One insulator on each end of a stator stack guides the wire round the teeth during needle winding and keeps it off the steel; it is then potted and runs at about 130 °C, and 8,000 are needed a year. With the stack's end face and axis as datum, the stack is 130 mm across with a 70 mm bore and twelve teeth 10.5 mm wide, the first at 0°, wound between 37 and 57.5 mm from the axis; its slots have 3.2 mm mouths and film liners that stand 3.5 mm out, and three 3.1 mm holes lie at 61 mm radius at 60°, 180° and 300°. The wire is 1.12 mm thick, the rear insulator has to pass a 128 mm housing bore, and at the front the resin ends 13.5 mm from the stack.

Twelve wire guides on one ring call for a moulding. Glass-filled PPS stands the heat and flows into thin guards.

The ring is 126 mm outside, to pass the housing, and 70.6 mm inside, just back from the stack's bore. It repeats the slots, so the needle's way stays open.

A saddle on each tooth lifts the wire 5 mm, which is 1.5 mm above the liners' ends, and turns it over 1.5 mm edges. Guards 10 mm high at both ends of the saddle hold the coil in. They reach 12.5 mm from the stack, so resin still covers them. The saddles are cored from below to 2.5 mm, the thickness of the ring, so they don't sink.

Three oval pegs, 3 by 1.8 mm, fit the stack's holes with their long side across the radius. They centre and clock the ring with 0.1 mm of play, and leave 0.25 mm along the radius for moulding shrinkage.

CAD program (CadQuery, mm):

```python
"""End insulator."""

from math import cos, radians, sin, tan
import cadquery as cq

DRAFT = 1.5
STATOR_BORE = 70
SLOTS = 12
TOOTH_W, TOOTH_TIP, TOOTH_ROOT, SLOT_MOUTH, SLOT_R = 10.5, 37, 57.5, 3.2, 0.8
PEG_HOLE_R = 61
INSULATOR_D, INSULATOR_BORE, INSULATOR_T = 126, 70.6, 2.5
SADDLE_H, SADDLE_R = 5, 1.5  # carries the wire round each end of a tooth, clear of the liner's edge
GUARD_H, INNER_GUARD, OUTER_GUARD = 10, (1.4, 14), (2, 20)
INSULATOR_PEG, INSULATOR_PEG_H = (3, 1.8), 3


def polar(r, angle):
    return r * cos(radians(angle)), r * sin(radians(angle))


def turned(point, angle):
    """A corner (x, y) or (x, y, radius) turned about the axis."""
    c, s = polar(1, angle)
    return (point[0] * c - point[1] * s, point[0] * s + point[1] * c, *point[2:])


def prism(corners, height):
    """A prism on corners (x, y, radius)."""
    body = cq.Workplane("XY").polyline([c[:2] for c in corners]).close().extrude(height)
    for radius in sorted({c[2] for c in corners if c[2]}):
        spots = [cq.Vector(c[0], c[1], height / 2) for c in corners if c[2] == radius]
        body = body.edges("|Z").filter(lambda e: any((e.Center() - s).Length < 1e-4 for s in spots)).fillet(radius)
    return body


def slot_edge(x, gap):
    """How far a tooth's side reaches at x, if a gap is left to its neighbour."""
    return x * tan(radians(180 / SLOTS)) - gap / 2 / cos(radians(180 / SLOTS))


def across_slot(half):
    """Corners on one side of a slot, up to its middle, with their images on the other side."""
    return half + [turned((x, -y, r), 360 / SLOTS) for x, y, r in reversed(half[:-1])]


def slot_corners():
    mouth = STATOR_BORE / 2 - 3
    return across_slot([(mouth, slot_edge(mouth, SLOT_MOUTH), 0), (TOOTH_TIP, slot_edge(TOOTH_TIP, SLOT_MOUTH), 0.3), (TOOTH_TIP, TOOTH_W / 2, SLOT_R),
                        (TOOTH_ROOT, TOOTH_W / 2, SLOT_R), (TOOTH_ROOT, slot_edge(TOOTH_ROOT, 0), SLOT_R)])


def around(body):
    """Copies of a body, one for each tooth."""
    shape = body.val()
    return cq.Workplane("XY").polarArray(0, 0, 360, SLOTS).eachpoint(lambda loc: shape.moved(loc), True)


def rounded_block(x, z, size, radius, height, taper):
    """A drafted block with rounded corners, standing at (x, 0, z)."""
    profile = cq.Sketch().rect(*size).vertices().fillet(radius)
    return cq.Workplane("XY", origin=(x, 0, z)).placeSketch(profile).extrude(height, taper=taper)


middle = (TOOTH_TIP + TOOTH_ROOT) / 2
saddle = (
    cq.Workplane("XY", origin=(middle, 0, 1))
    .box(TOOTH_ROOT - TOOTH_TIP + 1, TOOTH_W, SADDLE_H - 1, centered=(True, True, False))
    .edges("|X and >Z")
    .fillet(SADDLE_R)
)

insulator = (
    cq.Workplane("XY")
    .circle(INSULATOR_D / 2)
    .circle(INSULATOR_BORE / 2)
    .extrude(INSULATOR_T)
    .cut(around(prism(slot_corners(), INSULATOR_T)))
)

# two guards on each tooth keep the coil's end in place
inner_guard = rounded_block(TOOTH_TIP - INNER_GUARD[0] / 2, INSULATOR_T, INNER_GUARD, 0.5, GUARD_H, 0.6)
outer_guard = rounded_block(TOOTH_ROOT + OUTER_GUARD[0] / 2, INSULATOR_T, OUTER_GUARD, 0.5, GUARD_H, 0.6)
insulator = insulator.union(around(inner_guard)).union(around(outer_guard))

# the saddle between them is cored from below
core = rounded_block(middle, 0, (TOOTH_ROOT - TOOTH_TIP - INSULATOR_T, TOOTH_W - 2 * INSULATOR_T), 1, SADDLE_H - INSULATOR_T, DRAFT)
insulator = insulator.union(around(saddle)).cut(around(core))

pegs = (
    cq.Workplane("XY")
    .polarArray(PEG_HOLE_R, 60, 360, 3)
    .slot2D(*INSULATOR_PEG, 90)
    .extrude(INSULATOR_PEG_H, taper=2 * DRAFT)
    .mirror("XY")
)

result = insulator.union(pegs)
```
